Twenty a year are needed of the sliding button that carries a 12 x 8 mm disc magnet along the outside of an underwater case and so works a reed switch behind the wall. It runs in a guide 9 mm thick on that wall: from the wall outward there is a pocket 62 mm long, 22.8 mm wide and 2.4 mm deep, then a lead-in, then from 4.8 mm up a straight slot 18.4 mm wide, in which a 15 x 2 mm O-ring on the button must be squeezed by about a fifth. The travel is 40 mm, the magnet must sit close to the wall and be sealed from sea water, and a gloved thumb must find and see the button on deck.

Everything on the button is round, so it is turned from red PVC rod, which the sea does not attack and the crew can see.

A flange 22 mm across and 2 mm thick keeps it in the pocket and, in 62 mm, gives the 40 mm of travel. The body is 18 mm across, 0.2 mm clear of the slot on each side. Its O-ring groove is centred 5.5 mm up, so the ring rubs in the straight part of the slot. With a root of 15.2 mm the ring stands 19.2 mm across and is squeezed by 20 percent.

The magnet goes in from the wall's side, in a pocket 12.1 mm wide and 8.5 mm deep. That leaves 0.5 mm for epoxy over its face and 1.5 mm of PVC behind the groove. At 16 mm high the button stands 7 mm out of the guide, with a 1 mm chamfer for the thumb.

The model, in build123d:

```python
"""Switch button."""

from build123d import *

BOND = 0.1  # gap for epoxy or cement, on a face or on a diameter
GROOVE = {2: (2.7, 1.6), 2.5: (3.4, 2), 4: (5.4, 2.9)}  # face seals, by cord: the groove's width and depth
SWITCH_MAGNET = (12, 8)  # NdFeB, N42
BUTTON_D = 18
BUTTON_H = 16
BUTTON_EDGE = 1
BUTTON_FLANGE = (22, 2)
BUTTON_RING, BUTTON_ROOT, BUTTON_RING_Z = (15, 2), 15.2, 5.5  # an O-ring rubs in the slot, and keeps the setting
KEY_POTTING = 0.5
UP = (Align.CENTER, Align.CENTER, Align.MIN)
CUT = Mode.SUBTRACT


def disc(d, low, high, mode=Mode.ADD):
    with Locations((0, 0, low)):
        Cylinder(d / 2, high - low, align=UP, mode=mode)


def rims(piece, *spots):
    """The circular edges about z at these (diameter, height)."""
    circles = piece.edges().filter_by(GeomType.CIRCLE)
    return [e for e in circles for d, z in spots if abs(2 * e.radius - d) < 0.01 and (e.arc_center - Vector(0, 0, z)).length < 0.01]


half = GROOVE[BUTTON_RING[1]][0] / 2
with BuildPart() as button:
    disc(BUTTON_FLANGE[0], 0, BUTTON_FLANGE[1])
    disc(BUTTON_D, 0, BUTTON_RING_Z - half)
    disc(BUTTON_ROOT, 0, BUTTON_H)
    disc(BUTTON_D, BUTTON_RING_Z + half, BUTTON_H)
    chamfer(rims(button, (BUTTON_D, BUTTON_H)), BUTTON_EDGE)
    disc(SWITCH_MAGNET[0] + BOND, 0, KEY_POTTING + SWITCH_MAGNET[1], CUT)

result = button.part
```
